A welding robot's upper part turns on this base, which bolts to a plinth. From the turning axis at floor level, x forward, four M20 screws stand at x and y ±155 mm. The reducer rests at z = 195, centred on 176 mm diameter, with fifteen M10 threads on a 156 mm circle: three groups of five, 18° apart, centred at −5°, 115° and 235°. An 8 mm pin on the same circle, at −65°, sets its angle. Its case turns above z = 200, inside a 129 mm radius. A 68 mm tube passes through its middle, where leaking oil must drain. The tube's 94 mm flange is held from below by four M5 screws on an 84 mm circle.

A connector plate closes the rear at x = −241, centred at z = 129, on eight M5 screws round a 204 × 214 mm rectangle. A hood on its back, 172 mm wide and 176 mm high, centred at z = 127, goes into the base with it. At x = −222 an end stop with a foot 26 × 48 mm and 14 high slides ±42 mm sideways between 30 mm buffers and takes 9 kN. The upper part turns above z = 285, inside a 131 mm radius above z = 260, and its stop finger above z = 267. For zeroing, a probe in it reaches down into a notch in the base, at 180 mm radius and −11°. Expect 3.9 kN m of tilt and 2 kN m of twist, and 1,000 bases a year.

The base is a hollow drum with a deck across it, a square foot and a box at the rear. Ductile iron suits the shocks, and a sand casting with cores makes drum, deck and box in one piece at this volume.

The drum is 364 mm across with 10 mm walls. The deck is 20 mm thick under the reducer, whose screws go in from below. A shallow sump round the tube leads oil to a threaded drain.

If one corner screw holds all the tilt across the 438 mm diagonal, it sees 3,900/0.438 = 8.9 kN, which is little for M20. The sole is relieved by 6 mm in a cross, so the base stands on four pads round its screws, and a high spot between them can't rock it.

The stop's pocket is 2 × 42 + 48 + 2 × 30 = 192 mm long and 14.3 mm deep, which leaves the foot 0.3 mm of play under a cover. The rim ends at z = 282, 3 mm below the turning part.

The model, in CadQuery:

```python
"""Base."""

import math
import cadquery as cq

PITCH = {5: 0.8, 6: 1.0}  # ISO 261 coarse
TAP_DRILL = {5: 4.2, 6: 5.0}
CLEARANCE = {10: 11.0, 20: 22.0}  # ISO 273 medium
POINT = 0.3  # a 118 degree drill's point, in diameters
WAYS = {"+X": (1, 0, 0), "-X": (-1, 0, 0), "+Y": (0, 1, 0), "-Y": (0, -1, 0), "+Z": (0, 0, 1), "-Z": (0, 0, -1)}


def facing(way, x=0, y=0, z=0):
    """The plane through a point that looks that way; its first axis is X, or Y if it looks along X."""
    return cq.Plane((x, y, z), (0, 1, 0) if "X" in way else (1, 0, 0), WAYS[way])


def polar(radius, angle):
    return radius * math.cos(math.radians(angle)), radius * math.sin(math.radians(angle))


def ring(radius, count, start=0):
    return [polar(radius, start + 360 * k / count) for k in range(count)]


def groups(radius, count, each, step, start):
    """Evenly spaced groups on a circle, with each holes step degrees apart."""
    return [polar(radius, start + 360 * g / count + step * (k - (each - 1) / 2)) for g in range(count) for k in range(each)]


def corners(u, v):
    return [(u, v), (-u, v), (-u, -v), (u, -v)]


STOCK, RIDGE_STOCK, DRAFT = 3, 5.5, 1.2  # on castings: machining allowance, the same at the parting of a wide face, and degrees from the parting
NOTCH = 1.5
THICK_SHEET = 4.76
HEAVY_SHEET = 6.35
GASKET = 1
FIRST_GROUP = 5  # degrees from a cycloidal reducer's x to its first group of output screws
CARRIER_R = 88
OUTPUT_SPOTS, OUTPUT_GRIP = groups(78, 3, 5, 18, FIRST_GROUP), 20
OUTPUT_PINS, OUTPUT_PIN = [polar(78, FIRST_GROUP + 60)], 8
DRUM_R, DRUM_WALL, RIM_R, RIM_Z, BASE_TOP = 182, 10, 185, 258, 282
RIM_WALL = 9  # thinner than the drum, so that it freezes first
FOOT_HALF, FOOT_TOP, FOOT_RELIEF, RELIEF_HALF = 185, 25, 6, 96
DECK_UNDER, DECK_TOP, DECK_PAD_R = 175, 199, 110
BOX_REAR, BOX_HALF, BOX_TOP, BOX_WINDOW = -241, 115, 258, (88, 34, 222)  # the window: half width, from, to
A1_Z = DECK_UNDER + OUTPUT_GRIP
ANCHOR_SIZE, ANCHOR_GRIP = 20, 24
ANCHOR_SPOT = 40
TUBE_D = 68
TUBE_FLANGE = (94, 6)
DECK_FACE = facing("-Z", z=DECK_UNDER)
OIL_PLUG_SIZE = 8
OUTLET_WALL = BOX_HALF - BOX_WINDOW[0]
TOOLING_HOLE = 8.5  # drain the deck, and hold the casting on the mill
PLATE_Z = 129
PLATE_SPOTS = corners(102, 107) + [(102, 0), (-102, 0), (0, 107), (0, -107)]
STOP_X = -222
STOP_TRAVEL = 42
STOP_FOOT = (26, 14, 48)
STOP_BUFFER = (STOP_FOOT[0], 30, 8)
STOP_POCKET, STOP_POCKET_DEPTH = (STOP_FOOT[0] + 1, 2 * (STOP_TRAVEL + STOP_BUFFER[1]) + STOP_FOOT[2], STOP_BUFFER[2]), STOP_FOOT[1] + 0.3
STOP_SPOTS = [(0, 104), (0, -104), (20, 23), (20, -23), (20, 56), (20, -56)]  # the inner four stand where the slider's heel lifts
A1_GAUGE_AT = (180, -11)
A1_NOTCH_LENGTH = 20


def drafted(profile, half):
    """A prism that is widest in the XZ plane, which is the parting, and leans in to both sides."""
    wide = profile.val()
    narrow = wide.offset2D(-half * math.tan(math.radians(DRAFT)), "intersection")[0].translate(cq.Vector(0, half, 0))
    return cq.Workplane(obj=cq.Solid.makeLoft([wide, narrow], True)).mirror("XZ", union=True)


def sink(profile, face, spots=((0, 0),)):
    """Round holes of that (radius, height) profile at the spots on a face."""
    drill = cq.Workplane("XZ").polyline(profile).close().revolve(360, (0, 0, 0), (0, 1, 0)).val()
    return cq.Workplane(face).pushPoints(list(spots)).eachpoint(lambda place: drill.moved(place), True)


def cylinder(r, z0, z1):
    """Profile of a plain round hole."""
    return [(0, z0), (r, z0), (r, z1), (0, z1)]


def tap(face, spots, size, reach):
    """Blind tapped holes; reach: how far the screws enter them."""
    r, core = size / 2, TAP_DRILL[size] / 2
    thread = math.ceil(reach + 1.5 * PITCH[size])
    pilot = thread + math.ceil(2 * PITCH[size])
    return sink([(0, 1), (r, 1), (r, -thread), (core, -thread), (core, -pilot), (0, -pilot - 2 * core * POINT)], face, spots)


def bore(face, d, depth, lead):
    """A round machined recess under a face, with its lead-in."""
    r = d / 2
    return sink([(0, 1), (r + lead, 1), (r + lead, 0), (r, -lead), (r, -depth), (0, -depth)], face)


# casting
low, high = -RIDGE_STOCK, BASE_TOP + STOCK
drum = (
    cq.Workplane("XZ")
    .polyline([(0, 5), (DRUM_R, 5), (DRUM_R, RIM_Z - 5), (RIM_R, RIM_Z), (RIM_R, high), (0, high)])
    .close()
    .revolve(360, (0, 0, 0), (0, 1, 0))
)
foot = drafted(
    cq.Workplane("XZ")
    .moveTo(-FOOT_HALF, low)
    .lineTo(FOOT_HALF, low)
    .lineTo(FOOT_HALF, FOOT_TOP - 1)
    .tangentArcPoint((FOOT_HALF - 5, FOOT_TOP + 4), relative=False)
    .lineTo(-FOOT_HALF + 5, FOOT_TOP + 4)
    .tangentArcPoint((-FOOT_HALF, FOOT_TOP - 1), relative=False)
    .close(),
    FOOT_HALF,
)
rear_box = drafted(
    cq.Workplane("XZ")
    .polyline([(BOX_REAR - RIDGE_STOCK, low), (-120, low), (-120, BOX_TOP - 2), (STOP_X + 34, BOX_TOP - 2),
               (STOP_X + 29, BOX_TOP + 5), (BOX_REAR - RIDGE_STOCK, BOX_TOP + 5)])
    .close(),
    BOX_HALF,
)

# room inside
r, rim, (half, sill, lintel) = DRUM_R - DRUM_WALL, RIM_R - RIM_WALL, BOX_WINDOW
points = [
    (0, -12), (r, -12), (r, DECK_UNDER + 8), (112, DECK_UNDER + 8), (98, DECK_UNDER - STOCK), (30, DECK_UNDER - STOCK), (30, DECK_TOP),
    (80, DECK_TOP), (83, DECK_TOP + STOCK), (DECK_PAD_R, DECK_TOP + STOCK), (DECK_PAD_R + STOCK, DECK_TOP), (r, DECK_TOP),
    (r, RIM_Z - 8), (rim, RIM_Z - 1), (rim, BASE_TOP + 12), (0, BASE_TOP + 12),
]
section = cq.Sketch().polygon([*points, points[0]])
for (x, z), radius in (
    ((r, DECK_UNDER + 8), 12),
    ((112, DECK_UNDER + 8), 10),
    ((98, DECK_UNDER - STOCK), 6),
    ((r, DECK_TOP), 10),
):
    section = section.reset().vertices(cq.selectors.NearestToPointSelector((x, z, 0))).fillet(radius)
room = cq.Workplane("XZ").placeSketch(section.reset()).revolve(360, (0, 0, 0), (0, 1, 0))
for x0, x1, top in ((BOX_REAR - 12, -DRUM_R - 6, lintel), (-DRUM_R - 6, -140, DECK_UNDER - 6)):
    room = room.union(
        cq.Workplane("XY", origin=(x0, 0, sill))
        .box(x1 - x0, 2 * half, top - sill, centered=(False, True, False))
        .edges("|X")
        .fillet(10)
    )

base = drum.union(foot).union(rear_box).cut(room)

# machined faces
base = (
    base.cut(cq.Workplane("XY", origin=(-28, 0, 0)).rect(440, 380).extrude(-6))
    .cut(cq.Workplane("XY", origin=(-28, 0, 0)).rect(440, 2 * RELIEF_HALF).extrude(FOOT_RELIEF))
    .cut(cq.Workplane("XY").rect(2 * RELIEF_HALF, 380).extrude(FOOT_RELIEF))
    .cut(cq.Workplane("XY", origin=(0, 0, BASE_TOP)).circle(RIM_R + 2).circle(DRUM_R - DRUM_WALL - 4).extrude(4))
    .cut(cq.Workplane(facing("-X", x=BOX_REAR, z=132)).rect(2 * BOX_HALF + 6, 280).extrude(6))
    .cut(cq.Workplane("XY", origin=(STOP_X + 4, 0, BOX_TOP)).rect(60, 2 * BOX_HALF + 6).extrude(6))
    .cut(cq.Workplane("XY", origin=(0, 0, DECK_TOP)).circle(DECK_PAD_R + 5).circle(78).extrude(STOCK + 1))  # the A1 reducer's case turns 1 over it
)

# bores
base = (
    base.cut(bore(facing("+Z", z=DECK_TOP), 2 * CARRIER_R, DECK_TOP - A1_Z, 0.5))
    .cut(sink(cylinder(58, -2, 1), facing("+Z", z=A1_Z)))  # leads the oil from the reducer's bore to the drain
    .cut(sink(cylinder(91, -STOCK, 1), facing("-Z", z=DECK_UNDER - STOCK)))
    .cut(bore(DECK_FACE, TUBE_D, OUTPUT_GRIP, 1))
    .cut(sink(cylinder(7, -2, 1), facing("+X", x=FOOT_HALF + 1, z=17)))
)

stop_pocket = (
    cq.Workplane("XY", origin=(STOP_X, 0, BOX_TOP - STOP_POCKET_DEPTH))
    .box(STOP_POCKET[0], STOP_POCKET[1], STOP_POCKET_DEPTH, centered=(True, True, False))
    .edges("|Z")
    .fillet(STOP_POCKET[2])
)
notch = (
    cq.Workplane("YZ")
    .polyline([(0, -NOTCH), (NOTCH + 1, 1), (-NOTCH - 1, 1)])
    .close()
    .extrude(A1_NOTCH_LENGTH / 2, both=True)
    .translate((A1_GAUGE_AT[0] - 2, 0, BASE_TOP))
    .rotate((0, 0, 0), (0, 0, 1), A1_GAUGE_AT[1])
)
deck_holes = (
    cq.Workplane("XY", origin=(0, 0, DECK_UNDER))
    .polarArray(150, 22.5, 360, 8)
    .circle(TOOLING_HOLE / 2)
    .extrude(DECK_TOP - DECK_UNDER)
)
base = base.cut(stop_pocket).cut(notch).cut(deck_holes)

# clearance and pin holes
r = CLEARANCE[ANCHOR_SIZE] / 2
anchor = [(0, 0), (r, 0), (r, ANCHOR_GRIP), (ANCHOR_SPOT / 2, ANCHOR_GRIP), (ANCHOR_SPOT / 2, ANCHOR_GRIP + 8), (0, ANCHOR_GRIP + 8)]
base = (
    base.cut(sink(anchor, facing("+Z"), corners(155, 155)))
    .cut(sink(cylinder(CLEARANCE[10] / 2, 0, OUTPUT_GRIP), facing("-Z", z=A1_Z), OUTPUT_SPOTS))
    .cut(sink(cylinder(OUTPUT_PIN / 2, 0, OUTPUT_GRIP), facing("-Z", z=A1_Z), OUTPUT_PINS))
)

# tapped holes
base = (
    base.cut(tap(DECK_FACE, ring(42, 4, 45), 5, 16 - TUBE_FLANGE[1]))
    .cut(tap(facing("+Z", STOP_X, 0, BOX_TOP), STOP_SPOTS, 6, 16 - HEAVY_SHEET))
    .cut(tap(facing("-X", BOX_REAR, 0, PLATE_Z), PLATE_SPOTS, 5, 12 - (GASKET + THICK_SHEET)))
    .cut(tap(DECK_FACE, [polar(66, FIRST_GROUP + 180)], 6, 10 - 1))  # holds a toothed lug on bare metal
    .cut(sink(cylinder(OIL_PLUG_SIZE / 2, -OUTPUT_GRIP, 1), DECK_FACE, [(0, 53.5)]))  # a hose leads from here to a plug in the side of the box
    .cut(sink(cylinder(OIL_PLUG_SIZE / 2, -OUTLET_WALL, 1), facing("-Y", -166, -BOX_HALF, 60)))
    .cut(sink(cylinder(3, -(FOOT_HALF - DRUM_R + DRUM_WALL), 1), facing("+X", x=FOOT_HALF - 1, z=17)))
)

result = base
```
